A support post for optics is held in the bore of a vacuum port by pinching a land between two grooves. The post bears on the land's inner side. Wanted: the piece that grips the outer side. Depths are from the port's face.

- Bore 73; grooves 2 wide and 1.2 deep, starting at depths 3 and 8, so the land is 3 wide.
- The post's flat end lies at depth 8. It is 30 wide, its top edge is 26 below the port's axis, and it has two M3 threads 31.5 below the axis, 16 apart.
- A copper gasket covers part of the bore from depth 0.95 outwards. Nothing may touch it, screw heads (5.5 across, 3 high) included.
- Light fills a 50 mm circle round the axis.
- When someone leans on the optics, the pinched land must hold 470 N by friction.
- Vacuum, bake at 120 °C; 100 pieces a year.

With friction of 0.2 on both sides of the land, 470 N needs a pinch of about 1.2 kN. The screws cannot sit on the land itself, so I make this jaw a small lever.

Its heel, a strip 1.5 wide along the top edge, stands on the post. Everywhere else there is a 0.4 gap, so the screws pull between heel and lip. They are 4 from the heel's edge, and the lip is about 8.5 from it. Two silvered M3 screws at 0.8 N m give some 3.6 kN, of which 1.7 kN reaches the lip. That holds about 670 N; the friction is an assumption to test.

The lip is 1.7 thick and reaches 1.1 into the groove. The jaw's outer face is at depth 1.5, which leaves 0.55 to the gasket, and the screw heads sink into 3 mm counterbores, flush with it.

It is milled from 316L like the post. Heel and lip are cut from one zero, because their 3 mm step must match the land.

The part in build123d (millimetres):

```python
"""Outer jaw."""

from collections import namedtuple
from build123d import *

Thread = namedtuple("Thread", "d pitch core clear")
UNF_5_16 = Thread(7.94, 1.058, 6.9, 8.4)  # 5/16-24
M3 = Thread(3, 0.5, 2.5, 3.4)
ConFlat = namedtuple("ConFlat", "d thick circle bolts thread wall tip gasket_bore")
CF63 = ConFlat(114, 17.5, 92.2, 8, UNF_5_16, 82.5, 77.2, 63.7)
Port = namedtuple("Port", "cf reach bore holes tapped drilled grooves groove_w groove_depth")
LARGE = Port(CF63, 111.5, 73, 8, 14.2, 16, (3, 8), 2, 1.2)
JAW_TOP, JAW_W, JAW_PLAY, JAW_GAP = 26, 30, 0.1, 0.4  # the top lies this far under the port's axis, clear of the light
JAW_LIP_T, OUTER_JAW_T = 1.7, 6.5
JAW_SCREW_DROP, JAW_SCREW_PITCH = 31.5, 16
JAW_HEEL_X = 27.5  # the outer jaw stands on the post up to here, so that the screws pull between heel and lip
JAW_SINK_D, JAW_SINK_DEPTH = 6, 3  # keeps the screws' heads behind the gasket
LAND_W = LARGE.grooves[1] - LARGE.grooves[0] - LARGE.groove_w


def section(*points):
    """A closed outline of (radius, height) in the XZ plane."""
    with BuildSketch(Plane.XZ) as outline:
        with BuildLine():
            Polyline(*points, close=True)
        make_face()
    return outline.sketch


def band(inner, outer, low, high):
    """The section of a plain ring, by its radii."""
    return section((inner, low), (outer, low), (outer, high), (inner, high))


JAW_SCREW_SPOTS = [Pos(JAW_SCREW_DROP, side * JAW_SCREW_PITCH / 2) for side in (-1, 1)]


def groove_jaw(low, high, lip):
    """A flat-topped segment that lies in the port's bore, with a lip for the groove.
    The port's axis is z, x points down, and the land's inner face is z = 0."""
    bore = LARGE.bore / 2
    with BuildPart() as jaw:
        revolve(band(0, bore, low, high), Axis.Z)
        revolve(band(0, bore + LARGE.groove_depth - JAW_PLAY, lip, lip + JAW_LIP_T), Axis.Z)
        with Locations((JAW_TOP, 0)):
            Box(bore, JAW_W, LARGE.bore, align=(Align.MIN, Align.CENTER, Align.CENTER), mode=Mode.INTERSECT)
    return jaw.part


with BuildPart() as jaw:
    add(groove_jaw(JAW_GAP, OUTER_JAW_T, LAND_W))
    with BuildSketch(), Locations((JAW_TOP, 0)):
        Rectangle(JAW_HEEL_X - JAW_TOP, JAW_W, align=(Align.MIN, Align.CENTER))
    extrude(amount=JAW_GAP)
    with Locations((0, 0, OUTER_JAW_T)), Locations(*JAW_SCREW_SPOTS):
        CounterBoreHole(M3.clear / 2, JAW_SINK_D / 2, JAW_SINK_DEPTH)

result = jaw.part
```
